Cardboard dust must not get into the base of our robot from below, where the cables lie coiled. A steel cover, 316 mm across and 3 mm thick, closes the base's round opening of about 279 mm. It sits in a milled recess 318 mm wide and 6 mm deep, whose floor lies 12 mm above the face on which the base stands. Twelve M5 screws on a 298 mm circle hold it, the first one 15° off the centre line.

We need the seal between cover and recess. There is no pressure on it, only dust and perhaps a little grease. The cover comes off for service and should seal again afterwards. Plan for 300 a year.

With no pressure to hold, a flat ring is enough, and the recess needs no groove. NBR stands the grease and springs back when the cover is taken off.

I make it 1.5 mm thick, to be squeezed to about 1.25 mm. That is 17 %, enough to take up small waves in a 3 mm cover whose screws stand 77 mm apart.

The ring is as wide as the cover, 316 mm, with a 280 mm opening. This gives an 18 mm band with the screws in its middle, and 6 mm of rubber on either side of each 5.5 mm hole. It is laser-cut from sheet; 300 a year does not call for a punching die.

CAD program (OpenSCAD, mm):

```openscad
// Floor gasket.

$fn = 360;

base_opening = 280;
gasket_t = 1.5;  // flat rubber, free
floor_d = 316;

// Floor bolts: M5 cap screws
bolt_clear = 5.5;
bolt_count = 12;
bolt_circle = 298;
bolt_first = 15;

module ring(count, d, first = 0) {
    for (k = [0 : count - 1])
        rotate(first + 360 * k / count)
            translate([d / 2, 0])
                children();
}

linear_extrude(gasket_t)
    difference() {
        circle(d = floor_d);
        ring(bolt_count, bolt_circle, bolt_first)
            circle(d = bolt_clear, $fn = 96);
        circle(d = base_opening);
    }
```
